- Job: carry the front caster wheel of a robot vacuum and swivel freely under its chassis.
- Datum: the swivel axis, with heights from the floor.
- Above: a plastic socket, 9.6 mm across, ends at z 38.5. It guides a 5 mm steel stem that belongs to the caster and has a head 8 mm wide and 1.6 mm high at its lower end.
- Wheel: 26 mm across, 14 mm wide, on a 3 mm steel pin 20 mm long. Its axis trails by 6 mm at z 13.
- Room: a round well, 42 mm at z 11.5, narrowing by 0.6 degrees a side, with its ceiling at z 40.5.
- Load: 19 N down when the drive wheels lose the floor, and half of that sideways.
- Hair, grit and damp. 150,000 a year.

A fork that swivels dry against a plastic socket, among grit and damp, suits acetal: it slides well and takes up little water. One moulding forms plate, boss and cheeks, with a slide pin for each axle hole.

- The boss is 9.6 mm across like the socket and meets it at z 38.5; this ring carries the load.
- The stem is pressed from below through 8 mm of boss and plate, in a 4.92 mm bore. Its head lies under the plate, so the fork cannot drop off the stem.
- The plate is 39 mm across and 2 mm thick, and turns inside the well with more than 1 mm all round.
- The cheeks taper from 2.9 mm at the plate to 2.5 at the axle, and leave the wheel about 0.4 mm on each side.
- A side force of 9.5 N at the axle, 17.5 mm below the plate, bends one cheek's 26 x 2.9 mm root to 4.6 MPa.
- The 2.94 mm axle holes grip the pin.

The model, in CadQuery:

```python
"""Caster fork."""

import cadquery as cq

DRAFT = 0.6  # degrees a side on hidden walls
WALL = 2
LEAD_IN = 0.3  # chamfer where a pin, bush or bearing is pressed in
CASTER_TRAIL = 6
CASTER_D = 26
CASTER_W = 14
CASTER_WELL = 42
CASTER_SOCKET = (38.5, 50.5)
STEM_D = 5
STEM_Z = (30.5, 53.5)

plate, axle_z, half = STEM_Z[0], CASTER_D / 2, CASTER_W / 2 + 0.4

# Round plate and stem boss, bored for the stem
fork = (
    cq.Workplane("XY", origin=(0, 0, plate))
    .circle((CASTER_WELL - 3) / 2)
    .extrude(WALL, taper=DRAFT)
    .faces(">Z")
    .workplane()
    .circle((STEM_D + 4.6) / 2)
    .extrude(CASTER_SOCKET[0] - plate - WALL, taper=DRAFT)
    .faces(">Z")
    .workplane()
    .hole(STEM_D - 0.08)
    .faces("<Z")
    .edges(cq.selectors.RadiusNthSelector(0))
    .chamfer(LEAD_IN)
)

# Cheeks: drafted walls trimmed to the side profile
profile = (
    cq.Sketch()
    .polygon(
        [
            (-10, plate),
            (CASTER_TRAIL - 5, axle_z - 4.5),
            (CASTER_TRAIL + 5, axle_z - 4.5),
            (16, plate),
            (-10, plate),
        ]
    )
    .vertices("<Y")
    .fillet(4)
)
cheeks = cq.Workplane("XZ").placeSketch(profile).extrude(12, both=True)
walls = (
    cq.Workplane("XY", origin=(0, 0, plate))
    .pushPoints([(0, -(half + 1.3)), (0, half + 1.3)])
    .rect(40, 2.9)
    .extrude(-plate, taper=DRAFT)
)

# Axle hole through both cheeks
axle = (
    cq.Workplane("XZ")
    .center(CASTER_TRAIL, axle_z)
    .circle(2.94 / 2)
    .extrude(half + 3, both=True)
)

result = fork.union(walls.intersect(cheeks)).cut(axle)
```
